Closes the filler of a 6 litre spray tank on a drone. Heights are from the neck's mouth.

- Neck: outside thread of 34 mm with 2 mm pitch, running 12 mm down from the mouth; 25 mm bore. A 38 mm flange lies 15 mm down.
- Rubber gasket: 24 mm inside, 34.8 mm outside, 2 mm thick, squeezed to 1.6 mm. It should stay in the cap when that comes off.
- The pump draws up to 2 L/min, so air must get in. A push-in duckbill valve does this; it needs an 8 mm hole in a wall 3 mm thick.
- A lamp stands 25 mm from the neck's axis, and the cap must lift past it.
- Opened by hand, often with gloves. Pesticide and sun.
- 300 a year.

At 300 a year I turn the cap from polypropylene bar: a mould with an unscrewing core would cost too much for one simple thread, and the plastic withstands the chemicals. Plain polypropylene turns brittle in the sun and would crack at the thread, so the bar must be a UV-stabilised grade.

It is 40 mm across, which leaves 3 mm of skirt outside the thread and 5 mm to the lamp. The roof is 3 mm thick, as the duckbill needs, with its 8 mm hole in the middle. The skirt reaches 16 mm below the roof. With the gasket squeezed, it ends 14.4 mm below the neck's mouth, just above the flange, so the gasket always seats before the skirt can touch.

Under the roof the bore opens to 34.4 mm for 4 mm. The threading tool runs out there, and the gasket, 0.4 mm larger, is held in it when the cap is off. Nearly five turns of thread remain engaged. The top edge has a 2.5 mm chamfer. The rim is smooth, so its grip in wet gloves is still to be tested.

The part in FreeCAD (millimetres):

```python
"""Filler cap. z = 0 is the roof's underside, 1.6 mm above the neck's mouth once the gasket is squeezed."""

import FreeCAD as App
import Part
from FreeCAD import Vector

FILLER_D = 34
FILLER_CAP_D = 40
FILLER_CAP_H = 19
FILLER_CAP_TOP = 3
VENT_HOLE = 8  # a duckbill in the filler's cap lets air in as fast as the pump draws, and no liquid out

RELIEF_OVER = 0.4
FILLER_RELIEF = 4
FILLER_CAP_CHAMFER = 2.5

bottom = Vector(0, 0, FILLER_CAP_TOP - FILLER_CAP_H)

cap = Part.makeCylinder(FILLER_CAP_D / 2, FILLER_CAP_H, bottom)
top_edge = [e for e in cap.Edges if abs(e.CenterOfMass.z - FILLER_CAP_TOP) < 1e-6]
cap = cap.makeChamfer(FILLER_CAP_CHAMFER, top_edge)

cap = cap.cut(Part.makeCylinder(FILLER_D / 2, FILLER_CAP_H - FILLER_CAP_TOP, bottom))
cap = cap.cut(Part.makeCylinder((FILLER_D + RELIEF_OVER) / 2, FILLER_RELIEF, Vector(0, 0, -FILLER_RELIEF)))
cap = cap.cut(Part.makeCylinder(VENT_HOLE / 2, FILLER_CAP_TOP + 2, Vector(0, 0, -1)))

result = cap.removeSplitter()
Part.show(result)
```
